- Turns a hoist belt, which climbs to it at 13 to 58 degrees, to run straight down. The belt is coated webbing, 40 wide and 3 thick.
- 24 a year are needed.
- Datum: the middle of the belt's lane on the axle's centreline.
- The belt's inner face must run at a radius of 53.5 there, so that it drops in line with its anchor.
- It turns on a bought sealed ball bearing, 30 x 62 x 23.8, centred on the lane, on a fixed 30 mm axle. The bearing must stay put in both directions.
- A fixed boss on the axle begins 27 from the datum on one side.
- Load: 1.7 kN of belt pull when only two of the four belts carry, so up to 3.3 kN on the bearing. Belt speed 0.5 m/s.
- The belt must not climb off if the load swings a little.
- Damp air, no regular greasing.

The belt line gives the tread, 107 mm across, and the boss gives the width: 52 overall leaves 1 mm beside it. Within that I keep a 42 mm lane, 1 mm clear on each side of the webbing, between two 5 mm rims. They rise 6.5 mm, more than twice the belt's thickness, so a swinging load doesn't lift it over. The rims' corners toward the lane are rounded to a 1 mm radius, because sharp ones would cut the edge of a belt that swings against them. That leaves 5.5 mm of upright flank, still well over the belt's 3 mm.

The bearing seat is bored from one side to a shoulder of 55 mm, and a circlip in a 65 mm groove closes the other. That holds the outer ring both ways without a cover. The seat is 61.98, a press fit, because the load stands still while the outer ring turns, and a loose ring would creep.

I turn it from C45 bar and zinc it against the damp. The seat's 61.98 is its size after zincing: a coat of 8 µm takes 0.016 off the bore, so it is first bored to 61.996. The model doesn't show that bore: it has only the finished 61.98. Tread and seat are cut in one chucking, so the belt runs true to the bearing. For 24 a year a casting would need a pattern and the same turning afterwards. The 21 mm of steel left over the groove is far more than 3.3 kN needs.

CAD program (build123d, mm):

```python
"""Idler."""

from functools import cache
from build123d import *

X, Y, Z = Vector(1, 0, 0), Vector(0, 1, 0), Vector(0, 0, 1)
DOWN = (Align.CENTER, Align.CENTER, Align.MAX)
RIVET_HOLE = 9.1
RIVET_HEAD = 10.7
CIRCLIP = {25: (23.9, 1.3, 1.2), 30: (28.6, 1.6, 1.5), 62: (65, 2.15, 2), 100: (103.5, 3.15, 3)}  # DIN 471 and 472: groove diameter, groove width, ring
LEAD = 1  # lead-in chamfers
BALL_OD = 62
BALL_W = 23.8
BALL_SHOULDER = 55
BALL_SEAT = BALL_OD - 0.02
DRUM_W = 52
LANE = 42
IDLER_D = 107
IDLER_RIM = 120
RIM_R = 1  # on the rims' corners toward the belt, which would cut its edge


def at(x=0, y=0, z=0, up=Z, along=None):
    """A place whose z points up and whose x points along."""
    return Location(Plane((x, y, z), along if along is not None else Y if abs(up.X) > 0.9 else X, up))


def drill(points, into, d, depth, sink=0):
    """Holes in the part that is being built; those for rivet nuts are countersunk."""
    sink = RIVET_HEAD if d == RIVET_HOLE else sink
    with Locations(*[at(*p, up=-into) for p in points]):
        if sink:
            CounterSinkHole(d / 2, sink / 2, depth, 90)
        else:
            Cylinder(d / 2, depth, align=DOWN, mode=Mode.SUBTRACT)


def window(xs, ys, radius=0, mode=Mode.SUBTRACT):
    """A rectangle between two x and two y in the sketch that is being drawn."""
    with Locations((sum(xs) / 2, sum(ys) / 2)):
        if radius:
            RectangleRounded(abs(xs[1] - xs[0]), abs(ys[1] - ys[0]), radius, mode=mode)
        else:
            Rectangle(abs(xs[1] - xs[0]), abs(ys[1] - ys[0]), mode=mode)


def sheave(rim, width, tread=0):
    """A wheel with the seat of a 3206 bearing between a shoulder and a circlip groove."""
    groove_d, groove_w, _ = CIRCLIP[BALL_OD]
    with BuildPart() as part:
        Cylinder(rim / 2, width)
        Hole(BALL_SHOULDER / 2)
        drill([(0, 0, width / 2)], -Z, BALL_SEAT, (width + BALL_W) / 2)
        faces = part.faces().sort_by(Axis.Z)
        chamfer(faces[-1].edges() + faces[0].outer_wire().edges(), LEAD)
        with BuildSketch(Plane.XZ):
            window((BALL_SHOULDER / 2, groove_d / 2), (BALL_W / 2, BALL_W / 2 + groove_w), mode=Mode.ADD)
            if tread:
                window((tread / 2, rim), (-LANE / 2, LANE / 2), mode=Mode.ADD)
        revolve(axis=Axis.Z, mode=Mode.SUBTRACT)
        if tread:
            fillet([e for e in part.edges().filter_by(GeomType.CIRCLE) if e.radius > tread / 2 + LEAD and abs(e.center().Z) < LANE / 2 + LEAD], RIM_R)
    return part.part


@cache
def make_idler():
    return sheave(IDLER_RIM, DRUM_W, IDLER_D)


result = make_idler()
```
